A drone's lift motor stands just past the end of its arm tube. You design the upper half of the clamp that holds it; a lower half closes from below. Datum: where the rotor's axis meets the tube's; X outward, Z up.

- Tube: 45 mm, ending at x = -86, with a 5.2 mm hole in its top at x = -115 that sets the motor's angle.
- Lower half: meets this part at z = 0, with M5 screws from below at x = -134 and -96, y = ±32. Its faces round those screws stop 0.1 mm below z = 0.
- Speed controller: stands on top at z = 27 and takes M5 screws from above at the same four places. Its leads go down at x = -77 through a 16 mm way.
- Motor foot: at z = 27, with a 40 mm spigot 3 mm deep and four M5 threads on a 56 mm circle.
- Loads: 325 N up and 17 N m about the rotor's axis.
- Outdoor and wet; 4,000 a year.

Half a pipe, a cup and four tall screw posts in one piece suit die casting in A380 at 4,000 a year. Walls are 3 mm and the face under the motor is 4 mm. The pipe's end at x = -148 is 25 mm high and would drag along the die if it stood upright, so it leans inward by 1°, or 0.4 mm at its top.

The pipe grips the tube over 62 mm. Lift acts about 115 mm from the screws' middle: 325 × 0.115 = 37 N m. The two rows of screws are 38 mm apart, so the moment puts 0.98 kN on the outer row. Half the lift adds 0.16 kN, which makes 1.15 kN, or 0.57 kN a screw.

The posts run the full height and are threaded M5 from both ends, so clamp and controller share them. Ribs 2.6 mm thick tie each pair of posts across the pipe. Each runs to y = ±28 at its top, which is at least 0.6 mm into the posts. Ending at ±27, the ribs would miss the tapering posts near the top, from about z = 22.6 up, and leave slits up to 0.36 mm wide that no die can form. The posts' lower faces stop 0.1 mm short of the seam, as do the lower half's, so they stand 0.2 mm apart. The screws close that gap, which sets the grip, and after that the faces meet and the casting isn't bent further.

A 5 mm peg inside the pipe enters the tube's hole and fixes the motor's angle. The lead hole lies just past the tube's open end.

The model, in build123d:

```python
"""Motor mount."""

import math
from collections import namedtuple
from build123d import *

ADD = Mode.ADD
CUT = Mode.SUBTRACT
UP = (0, 0, 1)
DOWN = (0, 0, -1)
BOTH = (1, -1)
CLEAR = {3: 3.4, 4: 4.5, 5: 5.5, 6: 6.6, 12: 12.5}  # clearance holes by thread
PITCH = {3: 0.5, 4: 0.7, 5: 0.8, 6: 1, 12: 1}
DRAFT = 1.5
Bore = namedtuple("Bore", "at along d depth kind", defaults=["drill"])  # kind: drill, tap or ream


def polar(radius, angle):
    return radius * math.cos(math.radians(angle)), radius * math.sin(math.radians(angle))


def ring_of(diameter, count, start=45):
    return [polar(diameter / 2, start + 360 * k / count) for k in range(count)]


def slope(angle):
    return math.tan(math.radians(angle))


def mirrored(half):
    """A whole outline from its half on the +Y side."""
    return [*half, *[(p[0], -p[1], *p[2:]) for p in reversed(half) if p[1]]]


def rounded_path(points, radii, closed=False):
    """Straights through the points, with a tangent arc at each corner that has a radius."""
    points, stops = [Vector(*p) for p in points], []
    for k, (p, r) in enumerate(zip(points, radii)):
        if not r or not closed and k in (0, len(points) - 1):
            stops.append([p])
            continue
        a, b = (points[k - 1] - p).normalized(), (points[(k + 1) % len(points)] - p).normalized()
        half = math.radians(a.get_angle(b)) / 2
        stops.append([p + a * (r / math.tan(half)), p + (a + b).normalized() * (r / math.sin(half) - r), p + b * (r / math.tan(half))])
    edges = []
    for here, there in zip(stops, stops[1:] + stops[:closed]):
        if len(here) == 3:
            edges.append(Edge.make_three_point_arc(*here))
        if (there[0] - here[-1]).length > 1e-6:
            edges.append(Edge.make_line(here[-1], there[0]))
    return Wire(edges)


def outline(corners, radius=0, on=Plane.XY):
    """A face from corners (x, y) or (x, y, radius of its own)."""
    if sum(p[0] * q[1] - q[0] * p[1] for p, q in zip(corners, [*corners[1:], corners[0]])) < 0:
        corners = corners[::-1]
    return on * Face(rounded_path([c[:2] for c in corners], [c[2] if len(c) > 2 else radius for c in corners], closed=True))


def oblong(x0, x1, y0, y1):
    return [(x0, y0), (x1, y0), (x1, y1), (x0, y1)]


def inset(corners, by):
    """The corners of an outline whose sides are moved inward."""
    sense = math.copysign(1, sum(p[0] * q[1] - q[0] * p[1] for p, q in zip(corners, [*corners[1:], corners[0]])))
    points, moved = [Vector(*c[:2]) for c in corners], []
    for k, p in enumerate(points):
        a, b = (Vector(UP).cross(v.normalized()) * sense for v in (p - points[k - 1], points[(k + 1) % len(points)] - p))
        moved.append(tuple(p + (a + b) * (by / (1 + a.dot(b))))[:2])
    return moved


def pad(corners, z0, z1, radius=0, draft=0, mode=ADD, on=Plane.XY):
    """Extrudes an outline from z0 to z1; with draft it narrows toward z1."""
    if not draft:
        return extrude(outline(corners, radius, on.offset(z0)), z1 - z0, dir=on.z_dir, mode=mode)
    by = abs(z1 - z0) * slope(draft)
    far = inset(corners, by)
    turns = [(Vector(*far[k]) - Vector(*far[k - 1])).cross(Vector(*far[(k + 1) % len(far)]) - Vector(*far[k])).Z for k in range(len(far))]
    sense = sum(p[0] * q[1] - q[0] * p[1] for p, q in zip(far, [*far[1:], far[0]]))
    radii = [c[2] if len(c) > 2 else radius for c in corners]
    far = [(*p, r and max(r - by * math.copysign(1, t * sense), 0.3)) for p, r, t in zip(far, radii, turns)]
    return loft([outline(corners, radius, on.offset(z0)), outline(far, 0, on.offset(z1))], ruled=True, mode=mode)


def spun(profile, mode=ADD, at=Location()):
    """Revolves corners (radius, z) about the Z axis of a place."""
    return add(at * Solid.revolve(outline(profile, on=Plane.XZ), 360, Axis.Z), mode=mode)


def posts(spots, d, z0, z1, draft=0, mode=ADD, at=Location()):
    """Round bosses or cored holes, d across at z0; with draft they narrow toward z1."""
    one = Solid.revolve(outline([(0, z0), (d / 2, z0), (d / 2 - abs(z1 - z0) * slope(draft), z1), (0, z1)], on=Plane.XZ), 360, Axis.Z)
    return add([at * Pos(x, y) * one for x, y in spots], mode=mode)


def drilled(bores):
    for bore in bores:
        add(Solid.make_cylinder(bore.d / 2, bore.depth, Plane(bore.at, z_dir=bore.along)), mode=CUT)


CENTRE = [(0, 0)]
ALONG_X = Rot(0, 90, 0)
TUBE_D = 45
MOUNT_END, MOUNT_SPLIT, MOUNT_TOP, MOUNT_WALL, MOUNT_CUP, MOUNT_FLANGE = -148, 0.5, 27, 3, 80, 5
CLAMP_SCREWS = [(x, s * 32) for x in (-134, -96) for s in BOTH]
CLAMP_BOSS = 11
CLAMP_LAND = 0.1
CLAMP_RIB = 2.6
KEY_X, KEY_D, LEAD_X, LEAD_Z, LEAD_D = -115, 5, -77, 18, 16
TOWER_D = 40
MOTOR_SCREWS = ring_of(56, 4)
MOUNT_THREADS = [Bore((x, y, z), way, 5, 12, "tap") for x, y in CLAMP_SCREWS for z, way in ((MOUNT_TOP, DOWN), (CLAMP_LAND, UP))]


def clamp_room(floor):
    with BuildPart() as room:
        posts(CENTRE, TUBE_D, MOUNT_END - 40, -20, at=ALONG_X)
        spun([(0, 0), (MOUNT_CUP / 2 - MOUNT_WALL, 0), (MOUNT_CUP / 2 - MOUNT_WALL - abs(floor) * slope(3), floor, 1.5), (0, floor)])
    return room.part


def clamp_half(way, top, floor, boss):
    """A half pipe with flanges that ends in a cup. Ribs take the screws' pull into the pipe, and bare lands that meet once the tube is gripped take the rest"""
    reach = MOUNT_CUP / 2
    with BuildPart() as half:
        posts(CENTRE, TUBE_D + 2 * MOUNT_WALL, MOUNT_END, -20, at=ALONG_X)
        spun([(0, 0), (MOUNT_CUP / 2, 0), (MOUNT_CUP / 2 - abs(top) * slope(3), top, 3), (0, top)])
        split(bisect_by=Plane((0, 0, way * MOUNT_SPLIT), z_dir=(0, 0, way)))
        split(bisect_by=Plane((MOUNT_END, 0, 0), z_dir=(1, 0, -way * slope(1))))  # draft of the pipe's end
        pad(mirrored([(-20, reach - 10), (-86, reach), (MOUNT_END + 1, reach)]), way * MOUNT_SPLIT, way * (MOUNT_SPLIT + MOUNT_FLANGE), 8, 3)
        posts(CLAMP_SCREWS, CLAMP_BOSS, way * CLAMP_LAND, boss, DRAFT)
        for x, y in CLAMP_SCREWS[::2]:  # each rib ends inside its posts, even where they taper
            pad(oblong(x - CLAMP_RIB / 2, x + CLAMP_RIB / 2, 4 - y, y - 4), way * (MOUNT_TOP - 1), way * MOUNT_SPLIT, 0, -DRAFT)
        add(clamp_room(floor), mode=CUT)
    return half.part


MOUNT_CEILING = MOUNT_TOP - 4


def mount_casting():
    with BuildPart() as mount:
        add(clamp_half(1, MOUNT_TOP, MOUNT_CEILING, MOUNT_TOP))
        posts([(KEY_X, 0)], KEY_D, TUBE_D / 2 + 1, TUBE_D / 2 - 3, 3)
        for at, d in ((CENTRE, TOWER_D + 0.2), (MOTOR_SCREWS, CLEAR[5])):
            posts(at, d, MOUNT_TOP, 18, -3, CUT)
        posts([(LEAD_X, 0)], LEAD_D, LEAD_Z, MOUNT_TOP, -3, CUT)
        for z, end in ((MOUNT_TOP, MOUNT_TOP - 10), (CLAMP_LAND, CLAMP_LAND + 10)):
            posts(CLAMP_SCREWS, 3.8, z, end, 2, CUT)
    return mount.part


with BuildPart() as mount:
    add(mount_casting())
    posts(CLAMP_SCREWS, 5 - PITCH[5], 0, MOUNT_TOP, mode=CUT)
    drilled(MOUNT_THREADS)

result = mount.part
```
